We need a clear window for the small round lamps of a quadcopter, two white and two red. It keeps grit and fingers off the LED, and it will be hit by gravel.

The housing has a seat of 12 mm diameter, 1.2 mm deep, in front of an 11 mm bore. Take the seat's floor as datum. The LED's board is 2.2 mm behind it. On the two front lamps a guard ring with a 13 mm bore starts 1.4 mm ahead of the datum, so the window may stand slightly proud of the housing inside that bore.

The window is fixed in the seat for good and carries no load of its own. No mark should show in the beam. One window must serve all four lamps: 48,000 a year.

One clear window for both colours means that the LED gives the colour, not the lens. I mould it in polycarbonate, which takes gravel better than acrylic.

It's a disc of 11.9 mm, which leaves 0.05 mm all round in the seat. The rim is 1.1 mm thick and stays just below the housing's face. Toward the middle the front rises gently to 1.4 mm, so it ends level with the start of the guard ring.

The back is flat and rests on the ledge, 0.5 mm wide, between seat and bore.

The gate must not mark the beam, so it's on the rim. A flat there, 0.4 mm deep, leaves room for the gate's stub, and the disc still drops into the round seat without trimming.

CAD program (build123d, mm):

```python
"""Lamp lens."""

from math import radians, sin, tan
from build123d import *

CUT = Mode.SUBTRACT
ARC = "arc"
FRONT = Plane(origin=(0, 0, 0), x_dir=(1, 0, 0), z_dir=(0, -1, 0))  # sketches in x, z
DRAFT = 1.0
LAMP_BORE = 11
LENS_T = 1.2


def outline(corners, plane=Plane.XY, lift=0):
    """A face on a plane from its corners: (u, v), (u, v, radius), or (u, v, ARC) for an arc between its neighbours."""
    spots, runs = [Vector(c[0], c[1], lift) for c in corners], []
    for k, corner in enumerate(corners):
        here = spots[k]
        if len(corner) < 3 or not corner[2]:
            runs.append([here])
            continue
        if corner[2] == ARC:
            runs.append([spots[k - 1], here, spots[(k + 1) % len(spots)]])
            continue
        back, on = (spots[k - 1] - here).normalized(), (spots[(k + 1) % len(spots)] - here).normalized()
        half = radians(back.get_angle(on)) / 2
        run = corner[2] / tan(half)
        runs.append([here + back * run, here + (back + on).normalized() * corner[2] * (1 / sin(half) - 1), here + on * run])
    edges = []
    for run, after in zip(runs, runs[1:] + runs[:1]):
        if len(run) == 3:
            edges.append(Edge.make_three_point_arc(*run))
        if (after[0] - run[-1]).length > 1e-5:
            edges.append(Edge.make_line(run[-1], after[0]))
    face = Face(Wire(edges))
    return (face if face.normal_at().Z > 0 else -face).moved(plane.location)


def inset(corners, by):
    """The same corners with every side moved inward."""
    sense = 1 if sum(a[0] * b[1] - b[0] * a[1] for a, b in zip(corners, [*corners[1:], corners[0]])) > 0 else -1
    spots, out = [Vector(c[0], c[1]) for c in corners], []
    for k, corner in enumerate(corners):
        a, b = (spots[k] - spots[k - 1]).normalized(), (spots[(k + 1) % len(spots)] - spots[k]).normalized()
        moved = spots[k] + Vector(-a.Y - b.Y, a.X + b.X) * (sense * by / (1 + a.dot(b)))
        radius = corner[2] if len(corner) > 2 else 0
        out.append((moved.X, moved.Y, radius and max(radius - (by if a.cross(b).Z * sense > 0 else -by), 0.3)))
    return out


def oblong(x0, x1, y0, y1, radius=0):
    return [(x0, y0, radius), (x1, y0, radius), (x1, y1, radius), (x0, y1, radius)]


def block(corners, start, end, draft=DRAFT, plane=Plane.XY, mode=Mode.ADD):
    """An extrusion of true size at start that narrows toward end by its draft."""
    if not draft:
        return extrude(outline(corners, plane, start), end - start, dir=plane.z_dir, mode=mode)
    return loft([outline(corners, plane, start), outline(inset(corners, abs(end - start) * tan(radians(draft))), plane, end)], ruled=True, mode=mode)


def turned(profile, mode=Mode.ADD):
    """A profile of (radius, z) revolved about z."""
    return revolve(outline(profile, FRONT), Axis.Z, mode=mode)


with BuildPart() as lens:
    turned([(0, 0), (LAMP_BORE / 2 + 0.45, 0), (LAMP_BORE / 2 + 0.45, LENS_T - 0.1), (3, LENS_T + 0.2, 20), (0, LENS_T + 0.2)])
    block(oblong(LAMP_BORE / 2 + 0.05, LAMP_BORE, -3, 3), 0, LENS_T + 0.2, 0, mode=CUT)  # a flat leaves room for the gate's stub

result = lens.part
```
